- Holds a flat belt-tensioning pulley beside a frame post that blocks any slot directly behind it.
- The pulley is 150 mm in diameter and must move 55 mm along a line rising 30 degrees rearward. It is held by an M12 bolt and starts 6 mm off this part's face.
- The clamping slot is in a 9.5 mm bracket, flush with the post. It is 13.5 mm wide and 87 mm between end centres. At the slack end of travel, its front end lies 105 mm ahead of the pulley's axis along that line, and 12 mm above.
- M12 × 30 clamp bolts with 6 mm washers enter from the bracket's far side.
- The belt presses with up to 1 kN, 36 mm out from this part.
- Dusty, behind a guard; 300 a year.

The post forces an offset, so this is a flat arm that passes in front of it: pulley at one end, clamp at the other. One clamp bolt would let the pulley swing round it. Two bolts resist, and the slot sets their spacing: 87 mm less 55 mm of travel leaves 32 mm. They sit 73 and 105 mm ahead of the pulley's axis.

I laser cut it from 12.7 mm S355 and tap all three holes M12. That gives about one diameter of thread, with no loose nuts under the pulley. The clamp bolts come through by less than 2 mm, which matters because the pulley's rim runs over the nearer one, 6 mm off the plate.

The overhung belt load bends the plate by about 42 N·m, or 72 MPa across a clamp hole, where 22 mm of width is left. The outline wraps the pulley's bolt with a 24 mm radius and the others with 17 mm.

CAD program (CadQuery, mm):

```python
"""Tool jockey slide."""

import math
import cadquery as cq

PLATE_13 = 12.7
SLIDE_BOLTS = [(-73, 12), (-105, 12)]  # along and across the slot from the tool jockey, which lies beside the rear post


def polar(r, angle, about=(0, 0)):
    return about[0] + r * math.cos(math.radians(angle)), about[1] + r * math.sin(math.radians(angle))


def bearing_to(a, b):
    return math.degrees(math.atan2(b[1] - a[1], b[0] - a[0]))


def tangents(circles):
    """For circles (x, y, r) in anticlockwise order: the outward direction of the straight that leaves each."""
    return [bearing_to(a, b) - math.degrees(math.acos((a[2] - b[2]) / math.dist(a[:2], b[:2]))) for a, b in zip(circles, [*circles[1:], circles[0]])]


def hull(circles):
    """The outline of a belt round circles (x, y, r) in anticlockwise order."""
    leave = tangents(circles)
    outline = cq.Workplane("XY").moveTo(*polar(circles[0][2], leave[-1], circles[0]))
    for k, (x, y, r) in enumerate(circles):
        start, following = leave[k - 1], circles[(k + 1) % len(circles)]
        sweep = (leave[k] - start) % 360
        outline = outline.threePointArc(polar(r, start + sweep / 2, (x, y)), polar(r, leave[k], (x, y)))
        outline = outline.lineTo(*polar(following[2], leave[k], following))
    return outline.close()


def make_tool_jockey_slide():
    return (
        hull([(0, 0, 24), *[(*spot, 17) for spot in SLIDE_BOLTS]])
        .extrude(PLATE_13)
        .faces(">Z")
        .workplane(origin=(0, 0, 0))
        .pushPoints([(0, 0), *SLIDE_BOLTS])
        .hole(12)
    )


result = make_tool_jockey_slide()
```
